The shell passes force between a wearer's thigh and a load cell on an exoskeleton's leg. Datum: the middle of the cell's face, z toward the thigh, x fore and aft, y along the leg.

The cell's face is 40 mm in x and 56 in y, with M5 threads 12 deep at x = ±13, y = ±21. A 100 mm wide strap is bonded to the back of the shell. It runs flat for 44 mm, with an opening of 40.5 x 56.5 mm through which the cell meets the shell, then bends round the thigh at an inner radius of 76 mm on both sides. A 5 mm foam liner goes inside the shell.

When the wearer gets up, 460 N act fore and aft, possibly all on one side. There must be no sharp edges near the skin. Four a year.

The strap sets the back of the shell: 44 mm flat, then an outer radius of 76. With 5 mm sheet the inner radius is 71, about fourteen times the thickness, so 6061-T6 rolls without cracking. Each wing turns through 50 degrees, which gives the thigh something to press on both ways and leaves the rest to the strap.

If one wing takes all the load, the thigh's push bends its root with 460 N x 73.5 mm ≈ 34 N m. On a width of 70 mm that is 34,000 / (70 x 5² / 6) ≈ 117 MPa, about half of yield.

Four 5.5 mm holes lie in the flat, over the cell's threads, and can be cut before rolling. M5 x 12 screws then have 7 mm of thread. The blank is laser-cut, rolled, tumbled to take off its edges, and anodised. The wings' four corners are rounded to a radius of 10 mm in the blank, since tumbling would leave square ones as hard points beside the thigh.

The model, in build123d:

```python
"""Cuff shell."""

from build123d import *

CLEAR = {2: 2.4, 2.5: 2.9, 3: 3.4, 4: 4.5, 5: 5.5, 6: 6.6}
CELL_SCREW_X, CELL_SCREW_Y = 13, (8, 21)       # the rows toward the bridge and toward the shell
STRAP_R = 76
STRAP_FLAT = 44
SHELL_T = 5
SHELL_W = 70
SHELL_ANGLE = 50
SHELL_CORNER_R = 10                            # the wings' corners, which lie beside the thigh


def grid(dx, dy, x=0, y=0):
    return [(x + i * dx / 2, y + j * dy / 2) for i in (-1, 1) for j in (-1, 1)]


def discs(points, d, z=0):
    with BuildSketch(Plane.XY.offset(z)) as sketch:
        with Locations(*points):
            Circle(d / 2)
    return sketch.sketch


def strip(t, flat, ahead, behind, z=0):
    """The section of a bent strip. From each end of its flat it goes on by lengths, and by bends (inner radius, angle)."""
    with BuildSketch(Plane.XZ) as sketch:
        with BuildLine():
            Line((-flat / 2, z + t / 2), (flat / 2, z + t / 2))
            for way, steps in ((1, ahead), (-1, behind)):
                end, heading = Vector(way * flat / 2, z + t / 2), Vector(way, 0)
                for step in steps:
                    edge = JernArc(end, heading, step[0] + t / 2, way * step[1]) if isinstance(step, tuple) else Line(end, end + heading * step)
                    end, heading = edge @ 1, edge % 1
        trace(line_width=t)
    return sketch.sketch


CUT = Mode.SUBTRACT
CELL_BACK, CELL_FRONT = (grid(2 * CELL_SCREW_X, 2 * y) for y in CELL_SCREW_Y)
SHELL_STEPS = [(STRAP_R - SHELL_T, SHELL_ANGLE)]

with BuildPart() as shell:
    extrude(strip(SHELL_T, STRAP_FLAT, SHELL_STEPS, SHELL_STEPS), SHELL_W / 2, both=True)
    corners = [e for e in shell.edges() if abs(e.length - SHELL_T) < 1e-3 and abs(e.center().X) > STRAP_FLAT]
    fillet(corners, SHELL_CORNER_R)
    extrude(discs(CELL_FRONT, CLEAR[5]), SHELL_T, mode=CUT)

result = shell.part
```
